If a user backs out a slide's outer stop too far, the piston runs against the end of its cylinder with up to 141 N, and a soft ring has to catch it. The ring sits on the rod's collar, which is 11 mm in diameter for 1.2 mm, then 9 mm for 1.3 mm. A flat flange, 15.9 mm in diameter, is clamped against the collar's rear face after the ring is on. In front, the ring meets a flat metal face. It moves in a 16 mm bore, and air from a side port must get past it. Dry air, 3,000 a year.

The ring is mainly there for a wrongly set stop, but it must never come loose in the cylinder. So it isn't glued: an inner lip, 1.3 mm thick with a 9.2 mm bore, lies on the collar's smaller step. The flange behind and the larger step in front trap it. It slides on from the rear without being stretched.

It is moulded in TPU, which is tough and elastic and comes out of a simple two-part mould, parted at the ring's back.

The ring is 3 mm long and the collar 2.5 mm, so the soft face stands 0.5 mm ahead of the metal and touches first. Between its 11.2 mm recess and the 14 mm outside, that face has 55 mm², so 141 N at rest presses it with 2.5 MPa. The 14 mm diameter also leaves 1 mm all round for the air.

The part in CadQuery (millimetres):

```python
"""Rod bumper. A ring round the rod's collar; its lip is trapped between the collar's larger step and the flange behind. It strikes with its face at z = 0."""

import cadquery as cq

COLLAR_D = 11
COLLAR_STEP_D = 9
COLLAR_STEP_L = 1.3
ROD_BUMPER_D, ROD_BUMPER_L, ROD_BUMPER_PLAY = 14, 3, 0.2

bumper = (
    cq.Workplane("XY")
    .circle(ROD_BUMPER_D / 2)
    .extrude(ROD_BUMPER_L)
    .faces("<Z")
    .workplane()
    .cboreHole(COLLAR_STEP_D + ROD_BUMPER_PLAY, COLLAR_D + ROD_BUMPER_PLAY, ROD_BUMPER_L - COLLAR_STEP_L)
)

result = bumper
```
